- Fixed half of a drone arm's folding joint; the arm swings up by 90°.
- Datum: arm axis, x = 0 below the pivot, outboard positive, z up.
- Root blocks: 36 mm bores, 10 thick, centred at x −37 and −97, each with an M4 set screw from above.
- Moving tongue: 14 wide, on a 6 mm pin at z 9. Its heel has an 8 mm radius, its back lies 8.5 above the pin, and its shoulder is at x 30.
- Locking sleeve: 38 mm bore, M40 x 1.5 thread from x −26.5 to −14.5. With the arm upright, its 44 mm end rests at z 15.5.
- Seven leads, and a plug of 15.5 x 8.2, pass below the pin.
- A rubber grommet, 33 x 6 when fitted, closes the inboard end.
- Moment: 54 N m at the pivot, 59 N m at x −37.
- Outdoors, folded by hand daily; 400 a year.

Nearly every face is round about the arm's axis, so the fork is turned from 6061-T6. Its slot, flats and cable way are then milled, and the pin hole is reamed through both cheeks in line. Hard anodising resists wear from the sleeve.

The tail is 35.85 mm outside and 32 mm inside. At 59 N m that gives 40 MPa beside the set screw's hole, and it leaves a wide cable path. A 44 mm collar stops it against the outer block.

The 14.2 mm slot gives the tongue 0.2 mm of play. Its floor lies 8.5 mm behind the pin, so the tongue's back meets it at 90°. A way 14.2 x 22 mm through that floor passes the plug on edge.

The barrel is 37.84 mm, which leaves room for the anodising. Flats at z 15.5 seat the sleeve when the arm is up. A set screw in one cheek holds the pin.

The model, in build123d:

```python
"""Fold fork. The fixed half of the fold: its tail lies in the root blocks, and the sleeve screws onto it."""

from build123d import *

CLOSE_HOLE = 4.2
EDGE_BREAK = 0.3
LEAD_IN = 0.5
GLUE_GAP = 0.15  # on the diameter
ROOT_X = -425  # outer face of the outer root block; ROOT_X, ROOT_XS and FOLD_X run from the rotor's axis, the part's own x from the pivot
ROOT_T = 10
ROOT_PITCH = 60
ROOT_XS = (ROOT_X - ROOT_T / 2, ROOT_X - ROOT_T / 2 - ROOT_PITCH)
TAIL_D, TAIL_BORE, TAIL_FLOOR = 36, 32, -16
TAIL_GROMMET_T = 6
GROMMET_SEAT = 33
FOLD_X = -393
FORK_L, FORK_COLLAR = FOLD_X - ROOT_XS[1] + ROOT_T / 2 + TAIL_GROMMET_T, (ROOT_X - FOLD_X, -28)
BARREL_D, BARREL_PLAY = 38, 0.16  # room for hard anodising on both faces
PIN_Z = 9
PIN_HOLE = 6.03
PIN_SCREW_Y = 9.7
TONGUE_W = 14
TONGUE_PLAY = 0.2
TONGUE_BACK = 8.5
CHEEK_X, CHEEK_RELIEF, FLAT_X, FLAT_Z = 30, 1, -14, 15.5  # the cheeks' ends meet the tongue's shoulder; the sleeve stands on their flats when folded
FORK_WAY, WAY_R = (-15, 7), 5  # the cable way under the tongue, from one height to another, passes an XT60 plug
UNION_D = 40
UNION_X = (-25, -15)
UNION_RELIEF = (37.6, 40.3)
SLEEVE_D = 44
DOWN = (Align.CENTER, Align.CENTER, Align.MAX)


def facing(origin, way, x_dir=None):
    """A place whose z axis points along way."""
    return Location(Plane(origin, x_dir=x_dir, z_dir=way))


def bore(d, depth):
    Cylinder(d / 2, depth, align=DOWN, mode=Mode.SUBTRACT)


def lathe_section(points, plane):
    with BuildSketch(plane) as section:
        Polygon(*points, align=None)
    return section.sketch


FORK_TAIL_R = (TAIL_D - GLUE_GAP) / 2
BARREL_R = (BARREL_D - BARREL_PLAY) / 2
SLOT_W = TONGUE_W + TONGUE_PLAY

c, (collar, face), (start, end), thread, relief = LEAD_IN, FORK_COLLAR, UNION_X, UNION_D / 2, UNION_RELIEF[0] / 2
seat, outer = GROMMET_SEAT / 2, SLEEVE_D / 2
with BuildPart() as fork:
    revolve(lathe_section([(-FORK_L, seat + EDGE_BREAK), (-FORK_L, FORK_TAIL_R - c), (c - FORK_L, FORK_TAIL_R), (collar, FORK_TAIL_R), (collar, outer - c), (collar + c, outer),
                           (face - c, outer), (face, outer - c), (face, relief), (start, relief), (start, thread), (end - thread + BARREL_R, thread), (end, BARREL_R),
                           (CHEEK_X - c, BARREL_R), (CHEEK_X, BARREL_R - c), (CHEEK_X, 0), (TAIL_FLOOR, 0), (TAIL_FLOOR, TAIL_BORE / 2),
                           (TAIL_GROMMET_T - FORK_L, TAIL_BORE / 2), (TAIL_GROMMET_T - FORK_L, seat), (EDGE_BREAK - FORK_L, seat)], Plane.XY), Axis.X)
    with Locations((-TONGUE_BACK, 0, 0)):
        Box(2 * CHEEK_X, SLOT_W, UNION_D, align=(Align.MIN, Align.CENTER, Align.CENTER), mode=Mode.SUBTRACT)
    with Locations((FLAT_X, 0, FLAT_Z), (CHEEK_X - CHEEK_RELIEF, 0, PIN_Z)):  # the flats, and room for the shoulder to swing
        Box(2 * CHEEK_X, UNION_D, UNION_D, align=(Align.MIN, Align.CENTER, Align.MIN), mode=Mode.SUBTRACT)
    with BuildSketch(Plane.YZ.offset(TAIL_FLOOR)):
        with Locations((0, sum(FORK_WAY) / 2)):
            RectangleRounded(SLOT_W, FORK_WAY[1] - FORK_WAY[0], WAY_R)
    extrude(amount=-TAIL_FLOOR, mode=Mode.SUBTRACT)
    with Locations(facing((0, BARREL_R, PIN_Z), (0, 1, 0))):
        bore(PIN_HOLE, BARREL_D)
    with Locations((0, PIN_SCREW_Y, FLAT_Z)):
        bore(3, FLAT_Z - PIN_Z)
    with Locations(*[(x - FOLD_X, 0, TAIL_D / 2) for x in ROOT_XS]):
        bore(CLOSE_HOLE, 5)

result = fork.part
```
